Two upright arms hold a walking harness over a standing wheelchair, and a cross tube ties them together at their pivots. This piece joins one end of that tube to an arm. The tube is 6061-T6, 25.4 mm outside with a 1.5 mm wall. The arm is a 12.7 mm plate, square to the tube; an M8 pin on the tube's axis comes through it, reaches 12.7 mm past its face and is tightened to 25 N m. The harness straps pull the arm inward, which puts a bending moment of 73 N m into the joint with a 100 kg user. The joint may not gape under it. 400 are needed a year.

A moment of 73 N m stresses the tube to 73,000 / 636 = 115 MPa. Welded 6061 keeps only about 100 MPa beside the bead, so I don't weld this joint. The plug is turned from 6061 bar, bonded in with epoxy and cross-pinned.

It reaches 60 mm into the tube at 22.2 mm diameter. Two 5 mm cross holes, 29 mm apart and reamed together with the tube, take the moment as a couple of 2.5 kN.

The flange is 35 mm across and 5 mm thick, with a recess 26 mm wide and 0.5 mm deep, so that only its rim bears on the arm. The pin clamps with about 15.6 kN. A full face would need 15.9 kN to stay shut; the rim needs 10.8 kN. A 17 mm bore, 40 mm deep from the inner end, takes out weight behind the M8 thread.

The part in OpenSCAD (millimetres):

```openscad
// Top bar plug. Takes the straps' inward pull from an arm. Two cross pins carry the moment into the tube, and epoxy fills the play.
// The flange bears on its rim only, so that its pin, tightened to 25 N m, keeps it shut.

$fn = 96;
eps = 0.01;

TOP_BAR_D = 25.4;
BAR_WALL = 1.5;

// the top bar's plugs
TOP_LAP = 60;
TOP_FLANGE = [35, 5];    // diameter, height
TOP_RECESS = [26, 0.5];  // diameter, depth
TOP_BORE = [17, 40];     // diameter, depth
TOP_PINS = [24, 53];
TOP_PIN_D = 5;

// A blind hole that ends in the drill's point.
module bore(d, depth) {
    r = d / 2;
    rotate_extrude()
        polygon([[0, -eps], [r, -eps], [r, depth], [0, depth + 0.6 * r]]);
}

// A flanged bush: the flange stands on z = 0.
module bush(inside, outside, length, flange, height) {
    r = inside / 2;
    seat = outside / 2;
    rotate_extrude()
        polygon([
            [r, -length],
            [seat - 0.3, -length],
            [seat, 0.6 - length],
            [seat, 0],
            [flange / 2, 0],
            [flange / 2, height - 0.3],
            [flange / 2 - 0.3, height],
            [r, height]
        ]);
}

module plug() {
    difference() {
        bush(8, TOP_BAR_D - 2 * BAR_WALL - 0.2, TOP_LAP, TOP_FLANGE[0], TOP_FLANGE[1]);

        translate([0, 0, TOP_FLANGE[1] - TOP_RECESS[1]])
            cylinder(d = TOP_RECESS[0], h = TOP_RECESS[1] + eps);

        translate([0, 0, -TOP_LAP])
            bore(TOP_BORE[0], TOP_BORE[1]);

        for (z = TOP_PINS)
            translate([0, 0, -z])
                rotate([0, 90, 0])
                    cylinder(d = TOP_PIN_D, h = TOP_BAR_D, center = true);
    }
}

plug();
```
